Lift motors sit on the ends of carbon booms, each on a two-part clamp. The upper part is settled; design the lower one. Datum: the tube's axis, and the motor's axis, which crosses it square.

The tube is 40 mm outside. The upper part's face lies 0.5 mm above the tube's axis and has four M3 threads, 48.5 mm apart across the tube and 36 along it. The screws are M3 x 30, with heads 5.5 mm across.

Your part also carries a 60 A speed controller, 26 x 44 x 8 mm, with two M3 holes 36 apart along the tube. It gets warm. A plastic pod hangs from two M3 screws, 20 mm to each side of the motor's axis. The pod's floor is 37 mm below the tube's axis at the controller's ends.

The rotor pulls up with 57 N and twists with up to 1.5 N m. Mass at the boom's end lowers its natural frequency. 400 a year.

A clamp must keep its grip for years beside a warm controller. Plastic would creep under the screws, so this is 6061 aluminium, milled and anodised. The metal also draws heat from the controller.

The rotor's 57 N is only about 14 N a screw, so most of the block can go. What remains is a 57 x 44 mm plate, 3 mm thick, on two legs 8 mm wide that grip the tube at each end. The 28 mm between them is open, which saves mass where it hurts most.

The legs stop 0.5 mm short of the tube's axis. With the upper part's 0.5 that leaves a 1 mm gap, so the screws close on the tube and not on metal. Each screw hole stands midway in its leg, with 2.3 mm of wall on either side. The heads sink 3 mm, clear of the controller.

The controller's threads are in the legs, and the pod's in the plate. The plate's face is 25 mm below the axis, so the 8 mm controller clears the pod's floor by 4.

CAD program (CadQuery, mm):

```python
"""Mount cap, drawn upside down: z points down from the tube's axis."""

import cadquery as cq

RIGHT, LEFT = 1, -1
SIDES = (RIGHT, LEFT)
M3_HOLE, M3_HEAD = 3.4, 6
LIFT_ESC_HOLES = 36
BOOM_D = 40
MOUNT, MOUNT_LEG, MOUNT_PLATE, MOUNT_SPLIT, MOUNT_R = (57, 44, 25), 8, 3, 0.5, 4
CLAMP_HOLES = (48.5, 36)
BOWL_SCREW_X = 20


def mount_half():
    """Half a tube clamp above the boom's axis, which runs along y: a plate on two legs."""
    gap = cq.Workplane("XY").box(
        MOUNT[0], MOUNT[1] - 2 * MOUNT_LEG, MOUNT[2] - MOUNT_PLATE, centered=(True, True, False)
    )
    boom = cq.Workplane("XZ").circle(BOOM_D / 2).extrude(MOUNT[1] / 2, both=True)
    return (
        cq.Workplane("XY", origin=(0, 0, MOUNT_SPLIT))
        .rect(*MOUNT[:2])
        .extrude(MOUNT[2] - MOUNT_SPLIT)
        .edges("|Z")
        .fillet(MOUNT_R)
        .cut(gap)
        .cut(boom)
    )


CLAMP_SINK = 3
CAP_TAPS = [*((0, k * LIFT_ESC_HOLES / 2) for k in SIDES), *((k * BOWL_SCREW_X, 0) for k in SIDES)]

blank = mount_half()
result = (
    blank.faces(">Z")
    .workplane(origin=(0, 0, MOUNT[2]))
    .rarray(*CLAMP_HOLES, 2, 2)
    .cboreHole(M3_HOLE, M3_HEAD, CLAMP_SINK, MOUNT[2])
    .faces(">Z")
    .workplane(origin=(0, 0, MOUNT[2]))
    .pushPoints(CAP_TAPS)
    .hole(3, 8)  # M3
)
```
